Hollow balls of 24.5 mm roll through a bent tube from a toy's magazine to its breech; this is one half of that tube, split along the plane of the bend, and it closes on an equal twin. From the centre of the lower end face, x into the tube, the lower neighbour's spacers enter at y ±19.05 mm, 6.35 mm from the split. The upper end is turned 60 degrees and has the same pattern; its centre may lie anywhere within 50 mm of the lower one. The kit's snap legs need a 4.2 mm hole with a 5.0 mm seat at its mouth, and catch 5.2 mm from the joint. Balls should be visible, and loads are only hand forces. Our mould slides run only square to the mould. We need 200,000 halves a year.

The bore is 27.2 mm, so a ball has 2.7 mm to spare, and the wall is 1.6 mm. Ears beside the tube take the pins that close the split. The bend's centre-line radius, 30 mm, is the one at which the inner ears of both ends meet at a single pin. Three pins then close the elbow instead of four, and the end centres are 41 mm apart.

The part is clear PC, so the balls show. Splitting the tube lets a core form the bent bore, while the cavity forms two curved windows. Behind each flange hole a slot through the ear gives the leg's bead room to open.

A slide forms the lower flange's face and holes. The upper flange leans 60 degrees, where no square slide can reach, so its two holes and seats are drilled in a jig. That is 400,000 holes a year, the price of the bend.

CAD program (CadQuery, mm):

```python
"""Elbow half. Turned over, it is its own partner."""

import cadquery as cq
from math import cos, radians, sin, tan

PITCH = 12.7
LAYER = PITCH / 2
GAP = 0.25  # play between two layers
THICK = LAYER - GAP
EDGE = 6.2  # from a hole to the rim
HOLE_D = 4.2
SEAT_D, SEAT_H = 5.0, 1.0  # takes a pin's bead or collar
BOSS_D = 7.1
RIB = 1.0
WEB = 1.7
WALL = 1.5
DRAFT = 1.0
BORE_R = 13.6
TUBE_R = 15.2
FLANGE_Y = 1.5 * PITCH  # flange holes lie on 38.1 x 12.7
FLANGE_BACK = LAYER - GAP / 2 - SEAT_H  # from the tube's end; the beads catch on this face
EAR_WALL = 1.3
EAR_BLEND = 4.0  # at the edge of the elbow's inner ear
BEAD_ROOM = 1.3  # slot through each ear, behind the flange's hole
GUSSET_W, GUSSET_TOP = 1.4, 11.5
GUSSETS = [(PITCH, 16.0), (18.0, 19.0)]  # ribs from the tube's wall to an ear: place along the tube, reach across it
SEAM_NICK_D = 1.6
SEAM_CORE_L = 7.5
WINDOW_START = 9.0  # from the tube's end
STRAP = 6.4  # between two windows
WINDOW_OUT = 10.7
WINDOW_CORNER = 0.6
BEND = 60
BEND_R = FLANGE_Y + LAYER / tan(radians(BEND / 2))  # between two straight flanges, which share the inner ear's pin


def polar(length, angle):
    return cq.Vector(length * cos(radians(angle)), length * sin(radians(angle)), 0)


COLLAR = GAP / 2 + SEAT_H  # from the boundary between two layers to the floor of a seat
SEAM = GAP / 2
EAR_TOP = LAYER - COLLAR  # the beads catch on this face

ELBOW_MIDDLE = cq.Location((LAYER, BEND_R, 0), (0, 0, 1), BEND / 2) * cq.Location((0, -BEND_R, 0))
ELBOW_FACE = cq.Plane(origin=(GAP / 2, 0, 0), normal=(1, 0, -tan(radians(DRAFT))))  # of the near flange
MITRE = cq.Plane(origin=(LAYER, BEND_R, 0), normal=polar(1, BEND / 2))


def far(body):
    """The same thing at the elbow's other end."""
    return body.mirror(MITRE.zDir, MITRE.origin)


def half_space(plane):
    """A block large enough to hold all that lies above the plane."""
    size = 20 * PITCH
    return cq.Workplane(plane).rect(size, size).extrude(size)


def flange():
    """Half of the four-hole flange, at x = 0. The beads of the spacers' legs catch on its back."""
    back = FLANGE_BACK + (LAYER - SEAM) * tan(radians(DRAFT))
    return (
        cq.Workplane("XY", origin=(back - LAYER / 2, 0, SEAM))
        .rect(LAYER, 2 * (FLANGE_Y + EDGE))
        .extrude(LAYER + EDGE - SEAM, taper=DRAFT)
        .faces(">Z")
        .edges("|X")
        .fillet(EDGE)
    )


def ear_block(x0, y0, x1, y1, corner, top):
    """A drafted block on the seam, with its outer corner rounded."""
    return (
        cq.Workplane("XY", origin=(0, 0, SEAM))
        .moveTo(x0, y0)
        .lineTo(x1, y0)
        .lineTo(x1, y1 - corner)
        .radiusArc((x1 - corner, y1), -corner)
        .lineTo(x0, y1)
        .close()
        .extrude(top - SEAM, taper=DRAFT)
    )


def ear_pockets(reach):
    """The coring round the ear's boss, open toward the seam."""
    pocket = ear_block(
        FLANGE_BACK + BEAD_ROOM + EAR_WALL,
        FLANGE_Y - BOSS_D / 2,
        reach - EAR_WALL,
        FLANGE_Y + EDGE - EAR_WALL,
        EDGE - EAR_WALL,
        EAR_TOP - WEB,
    )
    boss = (
        cq.Workplane("XY", origin=(PITCH, FLANGE_Y - LAYER / 2, SEAM))
        .slot2D(LAYER + BOSS_D, BOSS_D, 90)
        .extrude(EAR_TOP - WEB - SEAM, taper=-DRAFT)
    )
    return pocket.cut(boss)


def ear(reach=PITCH + EDGE):
    """The block behind the flange that takes the pin which closes the seam."""
    block = ear_block(LAYER / 2, LAYER, reach, FLANGE_Y + EDGE, EDGE, EAR_TOP)
    return block.cut(ear_pockets(reach))


def gusset(x, reach):
    """An arched rib from the top of an ear to the edge of a window."""
    toe, top = (reach, EAR_TOP), (WINDOW_OUT - GAP, GUSSET_TOP)
    profile = (
        cq.Workplane("YZ")
        .moveTo(*top)
        .lineTo(LAYER, GUSSET_TOP)
        .lineTo(LAYER, EAR_TOP)
        .lineTo(*toe)
        .radiusArc(top, -TUBE_R)
        .close()
        .extrude(2 * PITCH)
    )
    return (
        cq.Workplane("XY", origin=(x, 0, EAR_TOP))
        .rect(GUSSET_W, 2 * (FLANGE_Y + EDGE))
        .extrude(TUBE_R - EAR_TOP, taper=DRAFT)
        .intersect(profile)
    )


def seam_nick():
    """A notch in the seam of the tube's wall, at the middle of the bend."""
    nick = (
        cq.Workplane("XZ", origin=(0, -(BORE_R + TUBE_R) / 2, 0))
        .circle(SEAM_NICK_D / 2)
        .extrude(WALL, both=True)
    )
    return cq.Workplane(obj=nick.val().moved(ELBOW_MIDDLE))


def ear_hole(side):
    """The hole through an ear, with a seat at the seam."""
    hole = cq.Workplane("XY", origin=(PITCH, side * FLANGE_Y, 0))
    return hole.circle(HOLE_D / 2).extrude(LAYER).union(hole.circle(SEAT_D / 2).extrude(COLLAR))


def flange_holes():
    """The two closed round holes of a half flange, each with a seat for the pin's collar."""
    places = [(side * FLANGE_Y, LAYER) for side in (-1, 1)]
    holes = cq.Workplane("YZ").pushPoints(places).circle(HOLE_D / 2).extrude(FLANGE_BACK + GAP)
    seats = cq.Workplane("YZ").pushPoints(places).circle(SEAT_D / 2).extrude(COLLAR)
    return holes.union(seats)


def bead_rooms():
    """A slot through each ear, in which the bead of the flange's pin opens."""
    return (
        cq.Workplane(cq.Plane(origin=(0, 0, LAYER), xDir=(1, 0, 0), normal=(0, 0, -1)))
        .pushPoints([(FLANGE_BACK + BEAD_ROOM / 2, side * FLANGE_Y) for side in (-1, 1)])
        .rect(BEAD_ROOM, SEAT_D + GAP)
        .extrude(LAYER, taper=DRAFT)
    )


def seam_cores():
    """The pockets in the flange's seam face, under each hole."""
    width = FLANGE_BACK - GAP / 2 - 2 * EAR_WALL
    return (
        cq.Workplane("XY")
        .pushPoints([((GAP / 2 + FLANGE_BACK) / 2, side * (FLANGE_Y + RIB)) for side in (-1, 1)])
        .rect(width - 2 * RIB, SEAM_CORE_L - 2 * RIB)
        .offset2D(RIB)
        .extrude(LAYER - HOLE_D / 2 - EAR_WALL, taper=DRAFT)
    )


def tube_end():
    """Flange and ears, before the flange's holes."""
    outer = ear()
    for x, reach in GUSSETS:
        outer = outer.union(gusset(x, reach))
    inner = ear(reach=2 * PITCH)  # it runs from flange to flange
    return flange().union(outer.mirror("XZ")).union(inner).cut(bead_rooms()).cut(seam_cores())


def window_cuts():
    """The cavity's steel that makes the windows."""
    tip = (WINDOW_START - LAYER) / sin(radians(BEND / 2))
    side_x, side_y = 2 * BEND_R * cos(radians(BEND / 2)), 2 * BEND_R * sin(radians(BEND / 2))
    wedge = [(-tip, 0), (-tip - side_x, side_y), (-tip - side_x, -side_y), (-tip, 0)]
    windows = (
        cq.Sketch()
        .circle(BEND_R + WINDOW_OUT)
        .circle(BEND_R + STRAP / 2, mode="s")
        .circle(BEND_R - STRAP / 2)
        .circle(BEND_R - WINDOW_OUT, mode="s")
        .polygon(wedge, mode="i")
        .reset()
        .vertices()
        .fillet(WINDOW_CORNER)
        .reset()
    )
    cuts = (
        cq.Workplane(cq.Plane(origin=(0, BEND_R, TUBE_R + 1), xDir=(0, 1, 0), normal=(0, 0, -1)))
        .placeSketch(windows)
        .extrude(TUBE_R - LAYER, taper=DRAFT)
    )
    return cq.Workplane(obj=cuts.val().moved(ELBOW_MIDDLE))


def elbow_run(radius):
    """A round bar along the elbow's centre line."""
    bend = cq.Workplane("YZ", origin=(LAYER, 0, 0)).circle(radius).revolve(BEND, (BEND_R, 0), (BEND_R, 1))
    straight = cq.Workplane("YZ", origin=(GAP / 2, 0, 0)).circle(radius).extrude(THICK + GAP / 2)
    return bend.union(straight).union(far(straight))


def elbow_moulding():
    """It starts along x at the origin and bends toward +y; the far flange has no holes yet."""
    notch = (ELBOW_MIDDLE * cq.Location((0, FLANGE_Y + EDGE, EAR_TOP / 2))).toTuple()[0]
    near = tube_end().cut(half_space(MITRE))
    half = near.union(far(near))
    half = half.edges(cq.selectors.NearestToPointSelector(notch)).fillet(EAR_BLEND)
    half = half.union(elbow_run(TUBE_R)).cut(elbow_run(BORE_R))
    face = half_space(ELBOW_FACE)
    for room in (half_space(cq.Plane(origin=(0, 0, SEAM))), face, far(face)):
        half = half.intersect(room)
    for tool in (window_cuts(), flange_holes(), ear_hole(-1), ear_hole(1), seam_nick(), far(ear_hole(-1))):
        half = half.cut(tool)
    return half


result = elbow_moulding().cut(far(flange_holes()))
```
